Please design the bracket that holds a stepper motor in line with a ball screw. A machine has three, so 600 a year.

Datum: x along the axis from the screw's shoulder towards the motor, z up from the axis. The motor's face is at x 84. It has a 56.4 square flange, a 38.1 pilot and four M5 screws on a 47.14 square. The bracket stands on a milled seat at z −33 that starts at x 30 and is 62 wide. One side wall of this seat, 30 from the axis, also locates the screw's bearings. M5 threads in the seat lie at x 48 and 59, y ±22.

A coupling, 25 in diameter, fills x 42 to 72, and its clamp screws must stay within reach. A carriage passes overhead at z 19 as far as x 56. The motor weighs 1.1 kg and gives 2 N·m.

What matters is that the motor's pilot lines up with the screw; the load is small. I mill an L from an aluminium block and cut motor face, pilot bore and foot in one clamping.

The upright is 12 mm thick, from x 72 to 84, so it begins where the coupling ends and stays clear of the carriage. The foot is 13 mm thick and its top lies at z −20, 7.5 mm under the coupling. With the sides and top open, a key reaches the clamp screws.

The bracket is 60 mm wide, so one flank against the seat's wall centres it with the bearings, and 2 mm stay free on the other side. The bore is 38.15 mm for the 38.1 mm pilot. The motor's upper two M5 threads go right through the upright; the lower two end in the foot.

The part in CadQuery (millimetres):

```python
"""Motor bracket."""

import cadquery as cq

PITCH = {3: 0.5, 4: 0.7, 5: 0.8, 6: 1, 8: 1.25, 10: 1.5}  # ISO metric coarse
CLEAR = {3: 3.4, 4: 4.5, 5: 5.5, 6: 6.6, 8: 9, 10: 11}
HOUSING_PLAY = 0.05
BRACKET_X = (42, 84)
BRACKET_T = 12
BRACKET_W = 60
BRACKET_Z = (-33, 29)
BRACKET_FOOT = 13
MOTOR_PILOT = 38.1
MOTOR_HOLES = 47.14
BRACKET_HOLES = [(x, y) for x in (48, 59) for y in (-22, 22)]

face, foot = BRACKET_X[1], BRACKET_Z[0] + BRACKET_FOOT
side = [(BRACKET_X[0], BRACKET_Z[0]), (face, BRACKET_Z[0]), (face, BRACKET_Z[1]), (face - BRACKET_T, BRACKET_Z[1]), (face - BRACKET_T, foot), (BRACKET_X[0], foot)]
bracket = cq.Workplane("XZ").polyline(side).close().extrude(BRACKET_W / 2, both=True)

motor_face = cq.Workplane("YZ", origin=(face, 0, 0))
bracket = (
    bracket.copyWorkplane(motor_face)
    .hole(MOTOR_PILOT + HOUSING_PLAY, BRACKET_T)  # NEMA 23 pilot
    .faces(">X").edges("%CIRCLE").chamfer(0.4)
)

# A blind tap's core goes 2.5 pitches deeper.
bracket = (
    bracket.copyWorkplane(motor_face)
    .rarray(MOTOR_HOLES, MOTOR_HOLES, 2, 2)
    .hole(5, 12.5)
    .copyWorkplane(motor_face)
    .rarray(MOTOR_HOLES, MOTOR_HOLES, 2, 2)
    .hole(5 - PITCH[5], 12.5 + 2.5 * PITCH[5])
)

bracket = (
    bracket.copyWorkplane(cq.Workplane("XY", origin=(0, 0, foot)))
    .pushPoints(BRACKET_HOLES)
    .hole(CLEAR[5], BRACKET_FOOT)
)

result = bracket
```
